Two long steel beams lift a pallet deck from below, and your part ties them together across the cart. The beams are 60 mm wide and 20 mm thick, with their inner edges 640 mm apart. Take their underside as datum. The deck plate's underside lies at +13 between them and must stay unloaded by your part. Under your part, chains run as high as −17 when the deck is down.

The pallet, 1,500 kg, bears 60 mm outside the points where the beams are pushed up, so both beams try to roll outward. That is 442 N m a side, shared by two of your parts. They join the beams for good, in a jig. Quantity: 400 a year.

The load is a constant bending moment of 221 N m, so a plain bar of one section suits it. Bright flat bar of S355, 40 × 20 mm, is sawn to 690 mm. It bends at 221,000 / (40 × 20² / 6) = 83 MPa.

Each end has a rebate 25 mm long and 10 mm deep, cut in the same set-up as the other. The beam sits in it: the rib butts against the beam's inner edge and laps 10 mm of steel under it. The weld then has a face and a lap to hold, and the rebates set the beams' spacing in the jig.

The top comes to +10, 3 mm below the deck plate. The bottom is at −10, 7 mm above the chains.

The gap under the plate leaves room for the rib's own bending. As the beams roll outward, the rib bows up in the middle by 221,000 × 640² / (8 × 210,000 × 26,667) = 2.0 mm, and the plate can't be counted on to bow as far. Rebates 12 mm deep would leave a gap of only 1 mm, and the rib would press on the plate. Of the 3 mm, about 1 mm is left under load.

The part in FreeCAD (millimetres):

```python
"""Deck rib. Its top lies on z = 0, and a lift beam in the rebate at each end."""

import FreeCAD as App
import Part
from FreeCAD import Vector

DECK_T = 5
DECK_Z = 140
STEP_H = 7
MIDDLE_Z = DECK_Z - STEP_H
RIB_W = 40
RIB_T = 20
RIB_LAP = 25
RIB_GAP = 3  # under the deck plate: the rib bows up by 2 under load
BEAM_W = 60
BEAM_T = 20
BEAM_X = 350
BEAM_Z = DECK_Z - DECK_T - BEAM_T

RIB_TOP, RIB_SHOULDER = MIDDLE_Z - DECK_T - RIB_GAP, BEAM_X - BEAM_W / 2
RIB_X, RIB_REBATE = RIB_SHOULDER + RIB_LAP, RIB_TOP - BEAM_Z

rib = Part.makeBox(2 * RIB_X, RIB_W, RIB_T, Vector(-RIB_X, -RIB_W / 2, -RIB_T))
for x in (-RIB_X, RIB_SHOULDER):
    rib = rib.cut(Part.makeBox(RIB_LAP, RIB_W, RIB_REBATE, Vector(x, -RIB_W / 2, -RIB_REBATE)))

result = rib
Part.show(result)
```
